We need the piece that carries a walking aid's pull into the right foot, inside the shoe. Datum: middle of the ankle axis, x rearward, z up. A hinge leaf lies inside each side wall, its outer face 48 mm from the middle. M4 screws enter it at (x, z) = (19.7, -7.2), (28.7, -10.4), (-7.2, -19.7) and (-10.4, -28.7). Round the axis each leaf has a boss 25 mm across that stands outward past the wall.

A heel lever will be glued to the outside, behind the hinges. In every stride it is pulled up with 200 N, 152 mm behind the axis, and the sole answers under the ball of the foot, about 150 mm ahead. The foot stands on a floor 85 mm below the axis that rises 3° forward. Leave 69 mm inside the heel, 20 mm above the floor. Up to 1.5 mm may lie under the foot. A separate cup closes the heel. Sweat gets in. Ten a year, each to one wearer's cast.

About 30 N·m must pass from the lever to the ball of the foot through something no thicker than 1.5 mm, so I take 1 mm 7075-T6 sheet. At ten fitted pieces a year it is laser-cut flat and rolled, without a mould.

A flat plate that thin would fold, so the sheet becomes a trough. The floor rolls up at 25 mm radius into walls that lean out 9°, then flares to the ears at the hinges. The walls give the depth that resists bending. They run down to a low rim at the ball of the foot.

Behind the hinges each ear continues as a tang, turned in to follow the heel and ending 114 mm behind the axis. That leaves the lever only 38 mm of overhang. A window about 92 mm long under the arch saves mass. Each ear has a 26 mm cut-out for the boss and four 4.2 mm holes. Edges are polished, since cracks start in laser-cut skin, then the frame is painted. The faces where the lever and the cup are glued on are masked first, then roughened and degreased, so that the glue holds the metal and not the paint.

The model, in CadQuery:

```python
"""Right foot frame."""

import math
import cadquery as cq

OUTER, INNER = -1, 1  # sides of the left leg
SOLE_T, FLOOR_Z, SOLE_PITCH = 1, -85, 3  # the floor rises toward the toes
HEEL_X, HEEL_HALF, BILGE_R, SOLE_TAPER, WALL_LEAN = 36, 31.5, 25, 3.5, 9  # 72 wide outside at the heel, for a large trainer
FLARE, FLARE_Z, FLARE_R, FLARE_FRONT = 31, -38, 15, -75  # its slope from upright, the height and radius of its upper crease, and where it has run out
SOLE_REAR_EDGE = [(52, -92), (46, -78), (46, -64), (53, -51), (63, -40), (73, -33), (85, -37), (100, -43), (125, -45)]
SOLE_FRONT_EDGE = [(-36, -20), (-48, -31), (-64, -41), (-82, -49), (-104, -55), (-135, -62), (-170, -69)]
EAR_EDGE = [(-36, -20), (-26, -9), (-14, -4), (10, 0), (36, -3), (64, -7), (90, -15), (125, -26)]
TANG_X, TANG_ROLLS = 72, ((26, 38, 20), (29, 28, 3))  # where the tangs turn in; radius and angle of each roll, and the flat after it
TOE_X, TOE_SLANT, TOE_RAKE = -151, 8, 35  # degrees: the plate reaches further under the big toe, and its rims run out toward it
WINDOW = [(-64, 0, 15), (2, 0, 11)]  # the floor is open under the arch
LEAF_T = 4
LEAF_IN = 44
BOSS_R = 12.5
LOWER_HOLES, LOWER_SPREAD, LOWER_LEAN = (21, 30.5), 45, 25  # its arms stand either side of a line that leans rearward
WALL_Y = LEAF_IN + LEAF_T
HINGE_CLEAR = 4.2


def polar(r, angle):
    return (r * math.cos(math.radians(angle)), r * math.sin(math.radians(angle)))


def belt(circles):
    """The outline of a belt round two circles (x, y, radius) that both stand on the x axis."""
    (x0, _, r0), (x1, _, r1) = circles
    lean = math.degrees(math.acos((r0 - r1) / (x1 - x0)))
    (u0, v0), (u1, v1) = polar(r0, lean), polar(r1, lean)
    return (
        cq.Workplane("XY")
        .moveTo(x0 + u0, -v0)
        .lineTo(x1 + u1, -v1)
        .threePointArc((x1 + r1, 0), (x1 + u1, v1))
        .lineTo(x0 + u0, v0)
        .threePointArc((x0 - r0, 0), (x0 + u0, -v0))
        .wire()
    )


EAR_HOLES = [polar(r, LOWER_LEAN - 90 + way * LOWER_SPREAD) for way in (1, -1) for r in LOWER_HOLES]
SOLE = cq.Plane(cq.Location((0, 0, 0), (0, 1, 0), SOLE_PITCH) * cq.Location((0, 0, FLOOR_Z)))  # the top of the floor


def trough_planes(side):
    """The foot frame's inside, from the floor up: floor, wall, flare and ear. Each is a point and a normal that looks away from the foot."""
    along, sideways = polar(1, 90 - SOLE_TAPER)
    across = SOLE.xDir * along + SOLE.yDir * (side * sideways)
    out, down = polar(1, WALL_LEAN)
    flare_out, flare_down = polar(1, FLARE)
    return [
        (SOLE.origin, SOLE.zDir * -1),
        (SOLE.toWorldCoords((HEEL_X, 0, 0)) + across * HEEL_HALF, across * out - SOLE.zDir * down),
        (cq.Vector(0, side * WALL_Y, FLARE_Z), cq.Vector(0, side * flare_out, -flare_down)),
        (cq.Vector(0, side * WALL_Y, 0), cq.Vector(0, side, 0)),
    ]


TROUGH_ROLLS = (BILGE_R, -FLARE_R - SOLE_T, FLARE_R)  # radii on the foot's side; a negative one turns away from the foot


def trough_roll(side, k, x):
    """Three points on the arc of the roll between two neighbouring planes, at x, and the way along the roll."""
    ((at_a, a), (at_b, b)), r = trough_planes(side)[k:k + 2], TROUGH_ROLLS[k]
    da = a.dot(at_a) - r - a.x * x
    db = b.dot(at_b) - r - b.x * x
    det = a.y * b.z - a.z * b.y
    centre = cq.Vector(x, (da * b.z - db * a.z) / det, (a.y * db - b.y * da) / det)
    along = a.cross(b)
    return [centre + out * r for out in (a, (a + b).normalized(), b)], along * (1 / along.x)


def flat_face(*corners):
    return cq.Face.makeFromWires(cq.Wire.makePolygon(corners, close=True))


def roll_face(arc, along):
    """The round face that an arc leaves as it moves along its axis."""
    chord = cq.Edge.makeLine(arc.endPoint(), arc.startPoint())
    segment = cq.Solid.extrudeLinear(cq.Wire.assembleEdges([arc, chord]), [], along)
    return next(face for face in segment.Faces() if face.geomType() == "CYLINDER")


def tang_faces(side):
    """From where the ear ends, round the heel."""
    faces = []
    drop = cq.Vector(0, 0, -70)
    at, heading = cq.Vector(TANG_X, side * WALL_Y, 10), 0
    for radius, angle, flat in TANG_ROLLS:
        chord = 2 * radius * math.sin(math.radians(angle / 2))
        end = at + cq.Vector(*polar(chord, heading - side * angle / 2))
        faces.append(roll_face(cq.Edge.makeTangentArc(at, cq.Vector(*polar(1, heading)), end), drop))
        heading -= side * angle
        at = end + cq.Vector(*polar(flat, heading))
        faces.append(flat_face(end, at, at + drop, end + drop))
    return faces


def ear_outline():
    """The foot frame from the side: a low rim at the ball of the foot, an ear at the hinge, and the tang that the lever is glued to."""
    (front, _), (rear, _) = SOLE_FRONT_EDGE[-1], SOLE_REAR_EDGE[0]
    return (
        cq.Workplane("XZ")
        .spline(SOLE_REAR_EDGE)
        .lineTo(*EAR_EDGE[-1])
        .spline(EAR_EDGE)
        .spline(SOLE_FRONT_EDGE)
        .lineTo(front, FLOOR_Z - 15)
        .lineTo(rear, FLOOR_Z - 15)
        .lineTo(*SOLE_REAR_EDGE[0])
        .wire()
    )


def trough_side(side):
    """Untrimmed: the three rolls, the wall, flare and ear between them, and the tang."""
    front = SOLE_FRONT_EDGE[-1][0] - 10

    def spot(k, x, end):
        return trough_roll(side, k, x)[0][end]

    rolls = []
    for k in range(3):
        arc, along = trough_roll(side, k, front)
        rolls.append(roll_face(cq.Edge.makeThreePointArc(*arc), along * (TANG_X - front)))
    wall, flare = (
        flat_face(spot(k, start, -1), spot(k, TANG_X, -1), spot(k + 1, TANG_X, 0), spot(k + 1, start, 0))
        for k, start in enumerate((front, FLARE_FRONT))
    )
    low = [spot(2, x, -1) for x in (FLARE_FRONT, TANG_X)]
    ear = flat_face(*low, *[cq.Vector(at.x, at.y, 10) for at in low[::-1]])
    return [*rolls, wall, flare, ear, *tang_faces(side)]


def foot_trough():
    front = SOLE_FRONT_EDGE[-1][0] - 10
    toe = cq.Plane(
        SOLE.location
        * cq.Location((TOE_X, 0, 0), (0, 0, 1), TOE_SLANT)
        * cq.Location((0, 0, 0), (0, 1, 0), -TOE_RAKE)
    )
    room = (
        ear_outline()
        .extrude(70, both=True)
        .cut(cq.Workplane("XZ").circle(BOSS_R + 0.5).extrude(70, both=True))
        .cut(cq.Workplane(toe).box(500, 500, 300, centered=(True, True, False)))
        .cut(belt(WINDOW).extrude(2 * FLOOR_Z))
        .val()
    )
    floor = flat_face(*[
        trough_roll(side, 0, x)[0][0]
        for side, x in ((INNER, front), (INNER, TANG_X), (OUTER, TANG_X), (OUTER, front))
    ])
    faces = [
        face
        for whole in (floor, *trough_side(OUTER), *trough_side(INNER))
        for face in whole.intersect(room).Faces()
    ]
    return cq.Shell.makeShell(faces)


def make_left_foot_frame():
    trough = foot_trough()
    # the sheet's thickness lies on the side away from the foot
    floor_normal = max((face.normalAt() for face in trough.Faces()), key=lambda n: abs(n.z))
    skin = cq.Face.thicken(trough, math.copysign(SOLE_T, -floor_normal.z))
    sheet = cq.Solid.makeSolid(skin.Shells()[0])
    holes = (
        cq.Workplane("XZ")
        .pushPoints(EAR_HOLES)
        .circle(HINGE_CLEAR / 2)
        .extrude(WALL_Y + 2 * SOLE_T, both=True)
    )
    return cq.Workplane(obj=sheet).cut(holes)


result = make_left_foot_frame().mirror("XZ")
```
